Three of these screws carry a vertical jig borer on the workshop floor and set it level. We build 40 machines a year, so we need 120.

Machine and work together weigh 3.8 t, and one foot can take half of that: 3,800 kg × 9.81 / 2 = 19 kN.

Heights are from the floor. Each screw works in an M30 × 2 hole that runs through a cast-iron boss from 70 to 130 mm. The bed's skirt ends at 30 mm and hides the foot, so the fitter reaches in under that edge with a 10 mm bar. From this height it must be possible to lower the bed by a few millimetres. The room is kept at 20 °C, and some oil reaches the floor.

The load is plain compression, so the screw is one piece of C45, turned from bar. Its 78 mm face spreads 19 kN over 4,780 mm², which is 4 N/mm² on the floor. The core of the M30 × 2 thread, about 596 mm², sees 32 N/mm².

The bar has to pass under the skirt. Its holes are therefore centred 20 mm up, and a 10 mm bar in them reaches 25 mm, 5 mm below the edge. Two holes cross, so the bar finds a new grip every quarter turn, or 0.5 mm of lift. They sit in a 48 mm collar, where they take nothing from the thread. They are drilled 10.5 mm, as 10 mm would leave the bar no play.

The bar can't turn a loaded foot. At a friction of 0.15, 19 kN takes 53 N m in the thread and 74 N m under the face, 127 N m in all. With the hand 500 mm from the axis, 121 N m of that bends the bar at the collar. In 10 mm this is 1,230 N/mm², over twice the yield of a tempered C45 bar, 490 N/mm². So the fitter first lifts the bed beside the foot with a 5 t toe jack, whose toe must go under 25 mm, until the face just clears the floor. He turns the screw, lets the bed down and then reads the level. Only the bar and the jack's toe go under the skirt, never a hand.

At 130 mm long, the screw fills the whole boss at the normal height. The thread starts 35 mm up, and the boss begins at 70 mm. The bed can therefore come down until the skirt meets the bar, 5 mm lower.

The model, in FreeCAD:

```python
"""Levelling screw."""

import FreeCAD as App
import Part
from FreeCAD import Vector

UP = Vector(0, 0, 1)
REAR = Vector(1, 0, 0)
FOOT_BOSS_Z = (70, 130)


def turned(points):
    """A half section (r, z) revolved about the z axis."""
    corners = [Vector(r, 0, z) for r, z in points]
    section = Part.Face(Part.makePolygon(corners + corners[:1]))
    return section.revolve(Vector(0, 0, 0), UP, 360)


def cross_hole(diameter, z=0, turn=0, reach=40):
    """A cylinder along y at height z, turned about the z axis."""
    hole = Part.makeCylinder(diameter / 2, 2 * reach, Vector(0, 0, -reach))
    turning = App.Rotation(UP, turn) * App.Rotation(REAR, 90)
    hole.Placement = App.Placement(Vector(0, 0, z), turning)
    return hole


screw = turned([(0, 0), (39, 0), (40, 1), (40, 7), (24, 12), (24, 28), (15, 28), (15, FOOT_BOSS_Z[1] - 2), (13, FOOT_BOSS_Z[1]), (0, FOOT_BOSS_Z[1])])
for turn in (90, 0):
    screw = screw.cut(cross_hole(10.5, 20, turn))  # for a tommy bar of 10

result = screw
Part.show(result)
```
